A hydraulic ram on a loader fork pivots at its rear end on this piece. The ram's eye is 60 mm wide with a 25.1 mm bore. It sits between two welded supports, each 20 mm thick with a 25 mm bore; their inner faces are 66 mm apart and their outer faces 106 mm. The supports are lined up only by a welding jig. On the left support's outer face stands a stop, 8 mm high, whose near side is 14.5 mm from the bore's axis. The ram pushes with 41 kN at stall and swings on the piece at every stroke. It must not turn in the supports or wander out, and must come out for service in wet, dirty surroundings. 300 a year.

Bending decides the steel. Half the push acts 28 mm from the middle of each support, so the moment is 20.5 kN × 28 mm = 574 Nm, and a 24.75 mm shaft sees 574 Nm / 1,490 mm³ = 385 MPa. That is about the yield of plain C45, so the pin is turned from tempered 42CrMo4 and zinc plated.

The shaft is 0.25 mm under the supports' bores, because welding moves them slightly.

- A head, 34 mm in diameter and 6 mm thick, keeps it from passing through. A flat on the head, 13.5 mm from the axis, lies 1 mm from the stop, so the pin cannot turn.
- Under the head a relief with a 0.8 mm radius lets it seat squarely, provided that the left support's bore has a 0.5 mm chamfer. With the shaft against one side of the bore, the radius reaches 0.5 mm past a sharp edge.
- The tail stands 15 mm out of the far support. A 6 mm cross hole, 5.5 mm from that face, takes a spring pin over a 2 mm shim.
- The end has a 2 mm chamfer for entry.

The model, in CadQuery:

```python
"""Base pin."""

import cadquery as cq

LUG_T = 10
PIN, PIN_HEAD_D, PIN_HEAD_H, PIN_TAIL = 25, 34, 6, 15
PIN_PLAY = 0.25  # off the shaft's diameter: takes up the pull of the welds and the flex of the fork's frame
UNDERCUT, UNDERCUT_L, UNDERCUT_R = 0.3, 2.5, 0.8  # relief DIN 509 E
HEAD_FLAT = 13.5
CROSS_D = 6
CROSS_GAP = 5.5
BASE_LUG_X = 48
BASE_GRIP = 2 * BASE_LUG_X + LUG_T
grip = BASE_GRIP

r, head, length = (PIN - PIN_PLAY) / 2, PIN_HEAD_D / 2, grip + PIN_TAIL
pin = (
    cq.Workplane("XZ")
    .moveTo(0, -PIN_HEAD_H)
    .lineTo(head, -PIN_HEAD_H)
    .lineTo(head, 0)
    .lineTo(r - UNDERCUT + UNDERCUT_R, 0)
    .tangentArcPoint((r - UNDERCUT, UNDERCUT_R), relative=False)
    .lineTo(r - UNDERCUT, UNDERCUT_L / 2)
    .lineTo(r, UNDERCUT_L)
    .lineTo(r, length)
    .lineTo(0, length)
    .close()
    .revolve(360, (0, 0, 0), (0, 1, 0))
    .faces(">Z").edges().chamfer(2)
    .faces("<Z").edges().chamfer(1)
)

cross_hole = (
    cq.Workplane("XZ", origin=(0, 0, grip + CROSS_GAP))
    .circle(CROSS_D / 2)
    .extrude(PIN, both=True)
)
flat = (
    cq.Workplane("XZ", origin=(0, -HEAD_FLAT, 0))
    .rect(2 * PIN_HEAD_D, 4 * PIN_HEAD_H)
    .extrude(PIN_HEAD_D)
)

result = pin.cut(cross_hole).cut(flat)
```
